Please close the front end of a robot's elbow casing, where a hollow shaft comes out to carry the forearm. All levels are from the casing's front face, positive outward.

The casing is 134 mm across, with a 100 mm bore, chamfered 0.5 mm at its mouth, and six M5 threads, 12 deep, on a 118 mm circle, the first at 30°. A 70 x 100 x 16 ball bearing sits in the bore with its outer face at -2. Its outer ring must be free to slide 1 mm outward and no more. The shaft is 70 mm across as far as +19.5, and a flange 136 mm across turns with it from +20 on. Your part holds a 70 x 85 x 8 lip seal against coolant mist and lets a fitter grease the bearing from the side. It also offers an M4 thread in its rim for the axis's zero mark. It takes no thrust. Yearly need: 300.

This is a round cap with a seal seat, so it is turned from 6061 bar. With no thrust to carry, steel would only add weight. It is painted outside.

A spigot 99.96 mm across enters the bore by 1 mm and centres the seal. The bore's chamfer takes the first 0.5 mm. A 0.5 mm chamfer on the spigot's end, like those on the cap's other edges, would take the last 0.5 mm, and no length of full diameter would be left to guide it. So the spigot's end has a chamfer of only 0.1 mm, which leaves 0.4 mm of guide. Its end stands at -1, so the outer ring can slide 1 mm before it touches.

The body runs to +19, 1 mm short of the turning flange. The seal takes the last 8 mm in an 85 mm bore. Behind it the bore is 76 mm, which backs the seal and clears the shaft by 3 mm.

The rim is 136 mm across, in line with the flange, and steps down to 133 mm for the last 6 mm. The six screws are sunk 13 mm, leaving 6 mm under their heads, so an M5 x 16 reaches 10 mm into the casing.

A side hole with an M5 mouth leads grease into the space between bearing and seal, midway between two screws. The M4 hole for the zero mark is 17° away.

The model, in OpenSCAD:

```openscad
// R bearing retainer. z points outward, and the casing's front face is at z = 190.

$fn = 192;

PLAY = 0.04;  // off the diameter of a spigot
SPIGOT_EDGE = 0.1;  // chamfer on the spigot's end, small so that some full diameter passes the bore's own chamfer
EDGE = 0.5;  // chamfer on the other outer edges
CASING_NOSE = 190;
R_BEARING = [70, 100, 16];  // bore, outside diameter, width
R_SEAL = [70, 85, 8];
RETAINER_END = 209;
FORE_FLANGE_R = 68;

SPIGOT_R = (R_BEARING[1] - PLAY) / 2;
SPIGOT_END = CASING_NOSE - 1;
RIM_R = 133 / 2;
RIM_LEVEL = RETAINER_END - 6;

RECESS_R = 92 / 2;
RECESS_LEVEL = CASING_NOSE + 1;
BORE_R = 76 / 2;
SEAL_R = R_SEAL[1] / 2;
SEAL_LEVEL = RETAINER_END - R_SEAL[2];

// M5 screws
SCREW_CIRCLE = 118;
SCREW_CLEARANCE = 5.5;
SCREW_COUNTERBORE = 10;
SCREW_SINK = 13;

eps = 0.01;

module body() {
    rotate_extrude()
        polygon([
            // outside
            [SPIGOT_R - SPIGOT_EDGE, SPIGOT_END],
            [SPIGOT_R, SPIGOT_END + SPIGOT_EDGE],
            [SPIGOT_R, CASING_NOSE],
            [FORE_FLANGE_R - EDGE, CASING_NOSE],
            [FORE_FLANGE_R, CASING_NOSE + EDGE],
            [FORE_FLANGE_R, RIM_LEVEL - EDGE],
            [FORE_FLANGE_R - EDGE, RIM_LEVEL],
            [RIM_R, RIM_LEVEL],
            [RIM_R, RETAINER_END - EDGE],
            [RIM_R - EDGE, RETAINER_END],
            // inside
            [SEAL_R + EDGE, RETAINER_END],
            [SEAL_R, RETAINER_END - EDGE],
            [SEAL_R, SEAL_LEVEL],
            [BORE_R + EDGE, SEAL_LEVEL],
            [BORE_R, SEAL_LEVEL - EDGE],
            [BORE_R, RECESS_LEVEL + EDGE],
            [BORE_R + EDGE, RECESS_LEVEL],
            [RECESS_R, RECESS_LEVEL],
            [RECESS_R, SPIGOT_END + EDGE],
            [RECESS_R + EDGE, SPIGOT_END]
        ]);
}

module screws() {
    for (k = [0:5])
        rotate([0, 0, 30 + 60 * k])
            translate([SCREW_CIRCLE / 2, 0, 0]) {
                translate([0, 0, CASING_NOSE - eps])
                    cylinder(d = SCREW_CLEARANCE, h = RETAINER_END - CASING_NOSE);
                translate([0, 0, RETAINER_END - SCREW_SINK])
                    cylinder(d = SCREW_COUNTERBORE, h = SCREW_SINK + eps);
            }
}

// A tapped hole from the flange's -x side towards the axis, with its tap drill going on to the depth drilled.
module tapped(level, size, depth, tap_drill, drilled) {
    translate([-FORE_FLANGE_R, 0, level])
        rotate([0, 90, 0]) {
            translate([0, 0, -eps])
                cylinder(d = size, h = depth + eps);
            translate([0, 0, -eps])
                cylinder(d = tap_drill, h = drilled + eps);
        }
}

// A drilled way for grease, with its mouth tapped for a plug.
module bearing_port() {
    tapped(CASING_NOSE + 6, size = 5, depth = 8, tap_drill = 4.2, drilled = 31);
}

module mark_hole() {
    rotate([0, 0, -17])
        tapped(CASING_NOSE + 9, size = 4, depth = 6, tap_drill = 3.3, drilled = 6 + 3 * 0.7);
}

difference() {
    body();
    screws();
    bearing_port();
    mark_hole();
}
```
